Under a drone's belly, two crosswise parts carry a pair of payload rails. Each is bolted up against two pads by M4 bolts at 57 mm to either side of the centre line. It holds two 10 mm tubes at 35 mm to either side, their centres 33 mm below the pads; the tubes run fore and aft and must not slide or turn. The payload weighs 6 kg, and in a 6 g landing the more heavily loaded part takes about 210 N. The landing legs pass close by, so the part may reach no more than 8 mm to either side of its own plane. Grit, rain and wet grass are usual. We build 300 a year.

All of it lies in one plane, so the hanger is a profile cut by laser from 8 mm 6061-T6. That is half of the thickness the legs allow, and just enough for the M4 bolts, which pass edgeways through the sheet with 1.75 mm beside each hole.

A bar, 8 mm deep, joins the two bolts. Half the load hangs 22 mm inside each bolt, so the bar's middle carries 105 × 22 = 2.3 N m on 8 × 8²/6 = 85 mm³, or 27 MPa. Two lobes reach down from it to 42 mm and surround the rails, with 4 mm of metal under each. A 12 × 9 mm window above each rail takes out weight.

The rail holes are opened in a jig to 10.1 mm, as a laser cut through 8 mm is too rough for a sliding fit. An M3 screw from the outer edge then bears on each tube and stops it from sliding and turning.

The part in CadQuery (millimetres):

```python
"""Payload hanger, drawn flat: y points up and is 0 at the pads, z runs along the rails."""

import cadquery as cq

SIDES = (1, -1)
GLUE = 0.05  # play of a rail in its hole, on the radius
CLEAR = {2: 2.4, 2.5: 2.9, 3: 3.4, 4: 4.5}
HANGER_T = 8
HANGER_BOLT = 57
HANGER_BAR = 8
HANGER_OUTLINE = [(HANGER_BOLT + 5, 0, 1), (HANGER_BOLT + 5, -HANGER_BAR, 1), (49, -HANGER_BAR, 2), (49, -22, 14), (40, -42, 6), (27, -42, 5), (20, -24, 10), (20, -HANGER_BAR, 2)]  # x, y, radius; mirrored
RAIL_X = 35
RAIL_DROP = 33
RAIL_D = 10


def both_sides(half):
    """An outline from its +x half."""
    return [*half, *((-p[0], *p[1:]) for p in reversed(half))]


def paired(x, y):
    """A point and its mirror image across x = 0."""
    return [(side * x, y) for side in SIDES]


hanger = (
    cq.Workplane("XY")
    .polyline([p[:2] for p in both_sides(HANGER_OUTLINE[::-1])])
    .close()
    .extrude(HANGER_T / 2, both=True)
)
for x, y, radius in HANGER_OUTLINE:
    hanger = (
        hanger.edges("|Z")
        .filter(lambda e: abs(abs(e.Center().x) - x) < 0.01 and abs(e.Center().y - y) < 0.01)
        .fillet(radius)
    )

rails = (
    cq.Workplane("XY")
    .pushPoints(paired(RAIL_X, -RAIL_DROP))
    .circle(RAIL_D / 2 + GLUE)
    .extrude(HANGER_T, both=True)
)
windows = (
    cq.Workplane("XY")
    .pushPoints(paired(RAIL_X, -14))
    .rect(12, 9)
    .extrude(HANGER_T, both=True)
    .edges("|Z")
    .fillet(3)
)
bolts = (
    cq.Workplane("XZ")
    .pushPoints(paired(HANGER_BOLT, 0))
    .circle(CLEAR[4] / 2)
    .extrude(HANGER_BAR)
)
hanger = hanger.cut(rails).cut(windows).cut(bolts)

for side in SIDES:
    hanger = hanger.cut(
        cq.Workplane("YZ", origin=(side * RAIL_X, -RAIL_DROP, 0))
        .circle(3 / 2)
        .extrude(side * (RAIL_D + 5))
    )

result = hanger
```
